Please design the end piece that joins a ball valve's centre body to the pipe. We need 8,000 a year, two per valve.

Measure along the pipe from the valve's middle. The body's end face is at 18.5 mm, is 52.6 mm across and has a recess 48 mm across, down to 15.5 mm. In the recess lies a gasket, 45 to 47.9 mm across and 1.5 mm thick. Inside it sits the ball's seat, 44.4 mm across, with its back at 17 mm. Your part must squeeze both by 0.2 mm and then stop on the body.

Four M8 bolts run parallel to the pipe at ±23 mm by ±23 mm; their heads and washers are up to 15 mm across. The port face is at 45 mm, with a G1 female thread to ISO 228, 19 mm deep. The clear bore is 25 mm. The fitter must be able to hold the part while screwing in the pipe.

Pressure is 63 bar, tested at 95. The fluid may be salty water.

Salty water asks for 316. A flange with four ears and a hexagon would waste much bar, so at 8,000 a year I cast it by the lost-wax process and turn the spigot, faces, bore and thread.

The spigot is 47.9 mm across, which centres the cap in the recess, and ends at 17 mm, where it touches gasket and seat together. The shoulder behind it stands at 18.7 mm. The bolts close that 0.2 mm gap and then clamp metal on metal, so the squeeze does not depend on the fitter's arm.

The flange is 7 mm thick. The hexagon is 41 mm across flats, which leaves 3.9 mm of wall outside the thread: 9.5 × 16.6 / 3.9 = 40 MPa at the shell test. Its corners reach 23.7 mm from the axis, and the bolt heads begin at 25.0 mm, so the two keep apart. A relief behind the thread lets the tool run out.

CAD program (CadQuery, mm):

```python
"""End cap."""

from math import cos, radians, sin, sqrt, tan
import cadquery as cq

PORT_X, BORE = 45, 25
G1 = 33.25
G1_DEPTH = 19
G1_RELIEF = 4.15
HEX_AF = 41
BODY_X = 18.5
BAND_R = 26.3
FLANGE_T, FACE_H, EAR_R, TIE, TIE_HOLE = 7, 1, 8, 23, 9
SPIGOT_D = 48
SPIGOT_X = 17
SQUEEZE = 0.2  # the tie bolts close this gap between cap and body and squeeze seats and gaskets
FLANGE_X = BODY_X + FACE_H + FLANGE_T
TIES = [(y, z) for y in (-TIE, TIE) for z in (TIE, -TIE)]


def polar(r, angle, at=(0, 0)):
    return at[0] + r * cos(radians(angle)), at[1] + r * sin(radians(angle))


def slope(angle):
    return tan(radians(angle))


def rod(d, z0, z1, *places):
    """A cylinder along z at each place."""
    return cq.Workplane("XY", origin=(0, 0, z0)).pushPoints(places or [(0, 0)]).circle(d / 2).extrude(z1 - z0)


def spin(points):
    """Revolves an outline of (r, z) about the z axis."""
    return cq.Workplane("XZ").polyline(points).close().revolve(360, (0, 0), (0, 1))


def cap_form():
    """Its axis is z, counted from the middle of the valve."""
    ear = (TIE * sqrt(2), 0)
    web = (
        cq.Workplane("XY", origin=(0, 0, BODY_X + FACE_H))
        .polyline([(0, 0), polar(BAND_R - 1, -36), polar(EAR_R, -58, ear), polar(EAR_R, 58, ear), polar(BAND_R - 1, 36)])
        .close()
        .extrude(FLANGE_T)
    )
    cap = rod(2 * BAND_R, BODY_X + FACE_H, FLANGE_X)
    for angle in (45, 135, 225, 315):
        cap = cap.union(web.rotate((0, 0, 0), (0, 0, 1), angle))
    cap = cap.union(rod(2 * EAR_R, BODY_X + FACE_H, FLANGE_X, *TIES))
    cap = cap.faces(">Z").edges().fillet(1)

    hex_corner_r = HEX_AF / 2 / cos(radians(30))
    hexagon = (
        cq.Workplane("XY", origin=(0, 0, FLANGE_X))
        .polyline([polar(hex_corner_r, angle) for angle in range(30, 390, 60)])
        .close()
        .extrude(PORT_X - FLANGE_X)
    )
    reach = HEX_AF / 2 + 1
    hex_foot = cq.selectors.BoxSelector((-reach, -reach, FLANGE_X - 0.1), (reach, reach, FLANGE_X + 0.1))
    cap = cap.union(hexagon).edges(hex_foot).fillet(0.8)

    cap = cap.union(rod(2 * BAND_R, BODY_X + SQUEEZE, BODY_X + FACE_H))
    return cap.cut(rod(TIE_HOLE, BODY_X, FLANGE_X, *TIES))


PORT = [(G1 / 2 + 0.7, PORT_X), (G1 / 2, PORT_X - 0.7), (G1 / 2, PORT_X - G1_DEPTH), (G1 / 2 + 0.2, PORT_X - G1_DEPTH),
        (G1 / 2 + 0.2, PORT_X - G1_DEPTH - G1_RELIEF), (BORE / 2, PORT_X - G1_DEPTH - G1_RELIEF), (BORE / 2, SPIGOT_X)]
HEX_CHAMFER = [(HEX_AF / 2, PORT_X), (HEX_AF / 2 + 4, PORT_X - 4 * slope(30))]

result = (
    cap_form()
    .union(rod(SPIGOT_D - 0.1, SPIGOT_X, BODY_X + SQUEEZE))
    .cut(spin([(0, PORT_X), *PORT, (0, SPIGOT_X)]))
    .cut(spin([*HEX_CHAMFER, (HEX_CHAMFER[1][0], PORT_X)]))
)
```
